On a robot's hand, this part joins the wrist to the reducer that turns the tool, and carries the reducer's input shaft. Positions count along the tool axis from the wrist centre. The wrist ends at 44 in a face 52 × 30 mm, with a 23 mm bore and four M3 threads, 7 deep, at ±18 and ±9.5 mm from the axis. The reducer is 65 mm across and starts at 57.5, with a 49 mm rebate for centring and eight M2.5 screws on a 58 mm circle that reach 8.2 mm in. The 8 mm shaft has a bevel gear that ends at 21 and a collar that ends at 23, and enters from that side; the reducer's hub starts at 65. Peak tool torque is 16 N m, and 90 N may act sideways at 86. Build rate: 150 a year.

Bevel gears need a well-guided shaft, so two 688 bearings stand as far apart as the part allows, 28 mm between centres. They share one straight bore of 16.02 mm. A 2.5 mm lip at the reducer's end stops the outer one, and the shaft goes in from the gear's side.

The bore runs through a 22.96 mm spigot, 21.5 long, which fits the wrist and leaves a 3.5 mm wall. A 65 mm flange, 13.5 thick, continues the reducer's outline and has depth for the M2.5 threads.

Four M3 screws hold the part to the wrist. Their heads are sunk 4.5 mm inside the reducer's pilot, so the reducer covers them. At 16 N m each carries 16 / (4 × 0.0204) = 196 N. The pilot is 48.98 mm across and 1 mm high.

Every fit lies on one axis, so the part is turned from 6061, then drilled, tapped and painted outside. A small notch in the rim marks zero.

The model, in build123d:

```python
"""J6 housing."""

import math
from typing import NamedTuple
from build123d import *

LEAD = 0.5
SLIP, CLOSE, BOND = 0.04, 0.02, 0.02  # play on the diameter: of a pilot; of one that centres a wave generator, or a floating ring; of a bonded bearing
PITCH = {2.5: 0.45, 3: 0.5, 4: 0.7, 5: 0.8, 6: 1, 8: 1.25}
CLEAR = {2.5: 2.9, 3: 3.4, 4: 4.5, 5: 5.5, 10: 11}


class Reducer(NamedTuple):
    """Hat-type strain-wave unit with crossed-roller bearing. Its brim lies on z = 0 and its circular spline ends at z = length."""
    size: str
    d: float
    length: float
    ring: float
    race: float
    ring_pcd: float
    ring_screw: float
    spline_d: float
    spline_pcd: float
    screws: int
    teeth_d: float
    bore: float
    key: float
    ratio: int
    grams: tuple  # flexspline, output bearing, circular spline, wave generator

    @property
    def mouth(self):
        return self.teeth_d + 2


R5 = Reducer("14 short", 65, 21, 14.5, 51, 58, 2.5, 50, 44, 8, 36, 8, 2, 50, (40, 115, 120, 40))  # a size 14 gear set; its maker supplies the outer ring to the hand's 65
BEARING = {"688": (8, 16, 5), "698": (8, 19, 6), "6901": (12, 24, 6), "6002": (15, 32, 9), "6804": (20, 32, 7), "6806": (30, 42, 7), "6808": (40, 52, 7)}
MITRE_BACK = 21
WRIST_NECK = 44
BARREL_D = 65
BARREL = 13.5
J6_BRIM = WRIST_NECK + BARREL
BARREL_SPIGOT = 23
BARREL_SCREWS = (18, 9.5)


def polar(r, angle):
    return r * math.cos(math.radians(angle)), r * math.sin(math.radians(angle))


def circle_of(pcd, count, start=None):
    """A bolt circle that straddles the axes."""
    return [polar(pcd / 2, (180 / count if start is None else start) + 360 * k / count) for k in range(count)]


def corners(x, y):
    return [(x, y), (-x, y), (-x, -y), (x, -y)]


def level(z, way=1):
    """A face that looks up, or down; its x is X."""
    return Plane((0, 0, z), (1, 0, 0), (0, 0, way))


def polygon(points, plane=Plane.XY, radius=0):
    with BuildSketch(plane) as sketch:
        area = sum(a[0] * b[1] - b[0] * a[1] for a, b in zip(points, points[1:] + points[:1]))
        Polygon(*(points if area > 0 else points[::-1]), align=None)
        if radius:
            fillet(sketch.vertices(), radius)
    return sketch.sketch


def chamfered(profile):
    """Corners (r, z) or (r, z, chamfer) of a turned outline, as plain points."""
    points = []
    for before, corner, after in zip(profile[-1:] + profile[:-1], profile, profile[1:] + profile[:1]):
        for other in (before, after) if len(corner) > 2 else ():
            share = corner[2] / math.dist(corner[:2], other[:2])
            points.append((corner[0] + (other[0] - corner[0]) * share, corner[1] + (other[1] - corner[1]) * share))
        points += [corner] if len(corner) == 2 else []
    return points


def turned(profile, plane=Plane.XY):
    with BuildPart() as part:
        revolve(polygon(chamfered(profile), Plane.XZ), Axis.Z)
    return part.part if plane is Plane.XY else plane.location * part.part


class Holes(NamedTuple):
    """Round cuts at spots of a face, into the metal. kind: drill, tap (through), blind (tapped), ream, dowel (blind, reamed), seat (bored H7) or pocket."""
    plane: Plane
    spots: list
    d: float
    depth: float
    kind: str = "drill"
    above: float = 0

    @property
    def drilled(self):
        """Diameter and full depth of the drill."""
        if self.kind in ("tap", "blind"):
            return round(self.d - PITCH[self.d], 2), self.depth + (3 * PITCH[self.d] if self.kind == "blind" else 0)
        return round(self.d - 0.2, 1) if self.kind in ("ream", "dowel") else self.d, self.depth

    def places(self, lift=0):
        return [self.plane.location * Pos(x, y, lift) for x, y in self.spots]


def bearing_bore(name):
    return BEARING[name][1] + BOND


def pocket(plane, d, depth, spots=((0, 0),), above=0):
    return Holes(plane, list(spots), d, depth, "pocket", above)


def cut(*patterns):
    """Cuts hole patterns out of the piece that is being built."""
    for holes in patterns:
        r, (core, deep) = holes.d / 2, holes.drilled
        wall = [(r + LEAD, 0), (r, -LEAD)] if holes.kind in ("seat", "ream") else [(r, holes.above)]
        point = (0, -deep - core / 2 * math.tan(math.radians(20)))
        floor = {"blind": [(core / 2, -holes.depth), (core / 2, -deep), point], "dowel": [point]}.get(holes.kind, [(0, -holes.depth)])
        tool = turned([(0, holes.above), *wall, (r, -holes.depth), *floor])
        add([place * tool for place in holes.places()], mode=Mode.SUBTRACT)


def lathe_piece(profile, *patterns):
    with BuildPart() as part:
        add(turned(profile))
        cut(*patterns)
    return part.part


def pilot(d, play=SLIP):
    return (d - play) / 2


SMALL = BEARING["688"]
SMALL_SEAT = bearing_bore("688")
BARREL_BEARING = 51
HOUSING = [(SMALL_SEAT / 2, MITRE_BACK + 1.5, LEAD), (pilot(BARREL_SPIGOT), MITRE_BACK + 1.5, LEAD), (pilot(BARREL_SPIGOT), WRIST_NECK), (BARREL_D / 2, WRIST_NECK, 1), (BARREL_D / 2, J6_BRIM, 0.3),
           (pilot(R5.race - 2, CLOSE), J6_BRIM), (pilot(R5.race - 2, CLOSE), J6_BRIM + 1, 0.3), (6.75, J6_BRIM + 1), (6.75, BARREL_BEARING + SMALL[2]), (SMALL_SEAT / 2, BARREL_BEARING + SMALL[2])]
HOUSING_SINK = 4.5
HOUSING_HOLES = {
    "counterbores": pocket(level(J6_BRIM + 1), 6, HOUSING_SINK, corners(*BARREL_SCREWS)),
    "neck screws": Holes(level(J6_BRIM + 1 - HOUSING_SINK), corners(*BARREL_SCREWS), CLEAR[3], BARREL + 1 - HOUSING_SINK),
    "reducer screws": Holes(level(J6_BRIM), circle_of(R5.ring_pcd, R5.screws), R5.ring_screw, 9, "blind"),
    "zero mark": pocket(level(J6_BRIM), 3, 4, [(BARREL_D / 2 + 0.3, 0)])}


def lift(place, z, turn=0):
    return place * Pos(0, 0, z) * Rot(0, 0, turn)


result = lathe_piece(HOUSING, *HOUSING_HOLES.values())
```
